This link keeps a gripper finger parallel as it opens. It connects the frame to the finger's carrier. Four are used, in left and right, upper and lower places, and one design should serve them all.

- Pivots: 4.15 mm steel journals, 35 mm apart, between shoulders at least 2.7 mm apart.
- Obstacle, with the gripper closed: a hexagon standoff, 5 mm across flats. Its centre is 13.6 mm along the link from the frame pivot and 3.4 mm to the inner side of the line between the pivots.
- Load: up to 226 N of push along the line of the pivots.
- Swing: 83°, open to room dust.
- 4,000 a year.

The standoff's corners can reach to within 0.5 mm of the line between the pivots, so a straight, symmetrical bar would hit it. I put the 3 mm bar wholly on the outer side, with its inner edge 0.1 mm outside that line. Being flat, the link can be turned over for the other hand.

The offset adds bending. The bar's centre is 1.6 mm off the line of load, so 226 N gives 226 × 1.6 / 3.75 + 226 / 7.5 = 127 MPa. 6061-T6 yields at about 275 MPa.

It is milled from 2.5 mm sheet, which leaves at least 0.2 mm of end play between the shoulders. Both 4.2 mm pivots are reamed in the set-up that cuts the outline, so their distance repeats from link to link. The eyes are 6.2 mm across, and 3 mm blends lead into the bar.

CAD program (build123d, mm):

```python
"""Outer link."""

from build123d import *

CRANK = 35  # pivot to pivot
PIVOT_D = 4.2  # reamed, for the journals of the posts
LINK_T = 2.5
LINK_EYE = 3.1
LINK_BAR = 3  # relieved on the inner side, to pass the standoffs
LINK_BLEND = 3


def nearest(sketch, *points):
    return [sketch.vertices().sort_by_distance((*p, 0))[0] for p in points]


with BuildPart() as link:
    with BuildSketch() as outline:
        with Locations((0, 0), (CRANK, 0)):
            Circle(LINK_EYE)
        with Locations((0, LINK_EYE)):
            Rectangle(CRANK, LINK_BAR, align=(Align.MIN, Align.MAX))
        fillet(nearest(outline, (LINK_EYE, 0), (CRANK - LINK_EYE, 0)), LINK_BLEND)
    extrude(amount=LINK_T)
    with Locations((0, 0), (CRANK, 0)):
        Hole(PIVOT_D / 2)

result = link.part
```
